Steel blanks 90 mm wide and 50 mm high stand in rows, with 46 mm showing, and a gripper lifts them by their raw sides. Design its finger. Datum is on the seat of the aluminium carrier, y pointing outward, z toward the blank. Two 4 mm dowels at y = ±6 stand 5 mm proud, and M6 threads lie at y = 32 and 48; the seat ends at y = 56. When gripped, the blank's side is at y = −14. The jaw then opens 6 mm more, and there the next blank's side is at y = 12. Each finger presses with 540 N; a blank weighs 4.8 kg. 200 fingers a year.

Raw steel is slippery with coolant, so the face bites. Crossed grooves leave 3 × 6 points of 0.1 mm square, each pressing with 30 N. At a friction of 0.3 a pair holds 2 × 540 × 0.3 = 324 N, seven times the blank's weight. The points leave marks.

The L shape is laser cut from C45 plate, 15 mm thick finished, and serrated on the mill. The points are induction hardened, then the finger is zinc plated and, within four hours, baked at 200 °C, so that hydrogen from the plating doesn't crack the hard points.

It is 74 mm tall. With a 12 mm foot and 6 mm screw heads, that leaves 56 mm for the 46 mm of blank. Its back is at y = 8, so it slips between open neighbours with 4 mm to spare, and the tip is bevelled.

The weakest section is the foot at the inner M6 hole: 540 N × 68 mm / 202 mm³ = 182 MPa, about half of yield.

CAD program (FreeCAD, mm):

```python
"""Finger."""

import FreeCAD as App
import Part
from FreeCAD import Vector

CARRIER_H = 30
FINGER_FOOT = 12
X, Z = Vector(1, 0, 0), Vector(0, 0, 1)
CLEARANCE = {3: 3.4, 4: 4.5, 5: 5.5, 6: 6.6, 8: 9, 10: 11, 12: 13.5, 16: 18}


def prism(corners, way):
    """Extrudes the face through corners along way."""
    return Part.Face(Part.makePolygon(corners + corners[:1])).extrude(way)


JAW_DOWEL_D = 4
JAW_DOWEL_L = 40
JAW_DOWELS_Y = (-6, 6)
JAW_DOWEL_OUT = (JAW_DOWEL_L - CARRIER_H) / 2
FINGER_T = 15
FINGER_FACE, FINGER_TIP = -14, 74
SERRATION_PITCH, SERRATION_LAND, SERRATION_ROWS, FINGER_RELIEF = 5, 0.1, 6, 3
SERRATION_DEPTH = (SERRATION_PITCH - SERRATION_LAND) / 2
SERRATIONS_Z = [FINGER_TIP - SERRATION_PITCH * k for k in range(SERRATION_ROWS + 1)]
SERRATIONS_X = [SERRATION_PITCH * k - FINGER_T / 2 for k in range(FINGER_T // SERRATION_PITCH + 1)]
FINGER_PLAN = [(FINGER_FACE + FINGER_RELIEF, 0), (56, 0), (56, FINGER_FOOT), (8, FINGER_FOOT), (8, FINGER_TIP - 8), (2, FINGER_TIP), (FINGER_FACE, FINGER_TIP), (FINGER_FACE, SERRATIONS_Z[-1]),
               (FINGER_FACE + FINGER_RELIEF, SERRATIONS_Z[-1] - FINGER_RELIEF)]

finger = prism([Vector(-FINGER_T / 2, y, z) for y, z in FINGER_PLAN], X * FINGER_T)
inner_corner = Vector(0, 8, FINGER_FOOT)
finger = finger.makeFillet(5, [e for e in finger.Edges if e.CenterOfMass.distanceToPoint(inner_corner) < 1e-4])

vee = [(FINGER_FACE, -SERRATION_DEPTH), (FINGER_FACE + SERRATION_DEPTH, 0), (FINGER_FACE, SERRATION_DEPTH)]
for z in SERRATIONS_Z:
    finger = finger.cut(prism([Vector(-FINGER_T, y, z + off) for y, off in vee], X * (2 * FINGER_T)))
for x in SERRATIONS_X:
    finger = finger.cut(prism([Vector(x + off, y, 0) for y, off in vee], Z * FINGER_TIP))

for v in (32, 48):
    finger = finger.cut(Part.makeCylinder(CLEARANCE[6] / 2, FINGER_FOOT, Vector(0, v, 0)))
for v in JAW_DOWELS_Y:
    finger = finger.cut(Part.makeCylinder(JAW_DOWEL_D / 2, JAW_DOWEL_OUT + 1, Vector(0, v, 0)))

result = finger.removeSplitter()
Part.show(result)
```
